Sixty times a year, this plate fixes the smallest box of a telescopic way cover to the end of a lathe bed, in coolant mist. Measured across and up from one datum, the outer face of the 1.5 mm stainless shell that is welded to it runs through (24, −29), (24, −13.9), (334, 165.1), (334, 226) and (405, 226) mm, and its long face slopes at 30 degrees; two M10 bed screws lie 91.5 and 218.5 mm up a 30 degree line through the datum and 3 mm below it, and the bed's holes may be off by several millimetres along the slope. The cover's stops can load it with 1,000 N along the travel, centred 37 mm below that line, and between 180 and 320 mm up the line nothing may hang more than 65 mm below it, because a ball screw runs there.

The pull is centred 34 mm below the screws. In 5 mm plate, over the 159 mm that the two slots span, that gives 1,000 × 34 / (159 × 5² / 6) = 51 MPa, so S235 will do. The plate is laser cut, welded on, then blackened and oiled.

The slots are 11 × 32 mm, which gives 10.5 mm of shift either way. Along both, the plate's upper edge lies 12 mm above the datum line; along the lower one, its lower edge lies 28 mm below it. That leaves 9.5 mm of steel above the slots and a 4 mm land behind the shell's outer face for the weld.

Further up the slope the plate changes to the inner side of the shell and reaches 45 mm below the line, clear of the screw. A foot runs down to 65 mm below the datum.

CAD program (build123d, mm):

```python
"""End plate."""

from math import cos, radians, sin, tan
from build123d import *

BOXES = 7
STEP = 4
SHEET, SLOPE = 1.5, 30
APRON = 65
DECK = 358
RISER = 71
ROOF = 116
SKIRT, HOOK_SLOPE = 66, 45  # the far skirt ends in a hook, folded in under that of the next box
RETURN = 36  # width of the under-return and of the hook
EDGE_R = 2  # on corners that a hand meets
RISER_Y = DECK * cos(radians(SLOPE))
ROOF_Z = DECK * sin(radians(SLOPE)) + RISER
UPSTAND_Y = RISER_Y + ROOF
SLOT_W = 11  # ISO 273 clearance for M10
BOTTOM_Z, WEB_ABOVE = -65, -45
PLATE_T, PLATE_Y, PLATE_ABOVE, PLATE_RIM, PLATE_STEP_Z = 5, -30, 12, 14, 135
PLATE_SLOT, PLATE_SLOT_PITCH, PLATE_SLOT_AT = 32, 127, (155, -3)
TOE_Y, LAND, WEB_Z, WEB_Y = 44, 4, 60, 340  # inner edge of the end plate, partly
HEEL_Y, HEEL_LOW, HEEL_HIGH = 368, 200, 212
SLIDER_T = 3.5
SHIM_T, PLAY = 0.8, 0.2  # each shim is picked from 0.3 to 1.5 to leave this play, and changed to take up wear
WRAP_STEP = SHEET + SHIM_T + SLIDER_T + PLAY  # the aprons shorten by 2 more from box to box, for these


def sloped(along, above):
    return tuple(Vector(along, above).rotate(Axis.Z, SLOPE))[:2]


def at_y(y, above):
    return y, y * tan(radians(SLOPE)) + above / cos(radians(SLOPE))


def at_z(z, above):
    return (z - at_y(0, above)[1]) / tan(radians(SLOPE)), z


def corners(k, inset=0):
    """Section of box k, so far inside its outer face: under-return, apron, deck, riser, roof, skirt, hook."""
    near, wrap, hook = STEP * (k - 1) + inset, WRAP_STEP * (k - 1) + inset, radians(HOOK_SLOPE)
    low, far = wrap - APRON, UPSTAND_Y + 2 * SHEET - near
    knee = ROOF_Z - SKIRT + wrap / cos(hook) - near * tan(hook)
    return [(near - inset + RETURN, low), (near, low), at_y(near, -near), at_y(RISER_Y + near, -near), (RISER_Y + near, ROOF_Z - near),
            (far, ROOF_Z - near), (far, knee), (far - RETURN * cos(hook), knee - RETURN * sin(hook))]


_, (near, low), _, _, (riser, top), (far, _), *_ = corners(BOXES)
outside = [(TOE_Y, BOTTOM_Z), (PLATE_Y, BOTTOM_Z), at_y(PLATE_Y, PLATE_ABOVE), at_z(PLATE_STEP_Z, PLATE_ABOVE),
           at_z(PLATE_STEP_Z, -near), at_y(riser - PLATE_RIM, -near), (riser - PLATE_RIM, top), (far, top)]
inside = [(far, HEEL_HIGH), (HEEL_Y, HEEL_HIGH), (HEEL_Y, HEEL_LOW), (WEB_Y, HEEL_LOW), at_y(WEB_Y, WEB_ABOVE),
          at_z(WEB_Z, WEB_ABOVE), at_z(WEB_Z, -near - LAND), at_y(near + SHEET, -near - LAND), (near + SHEET, low), (TOE_Y, low)]
with BuildPart() as plate:
    with BuildSketch(Plane.YZ) as blank:
        Polygon(*(outside + inside)[::-1], align=None)
        fillet(blank.vertices(), EDGE_R)
        with Locations(Pos(*sloped(*PLATE_SLOT_AT)) * Rot(0, 0, SLOPE)), GridLocations(PLATE_SLOT_PITCH, 0, 2, 1):
            SlotOverall(PLATE_SLOT, SLOT_W, mode=Mode.SUBTRACT)
    extrude(amount=PLATE_T)

result = plate.part
```
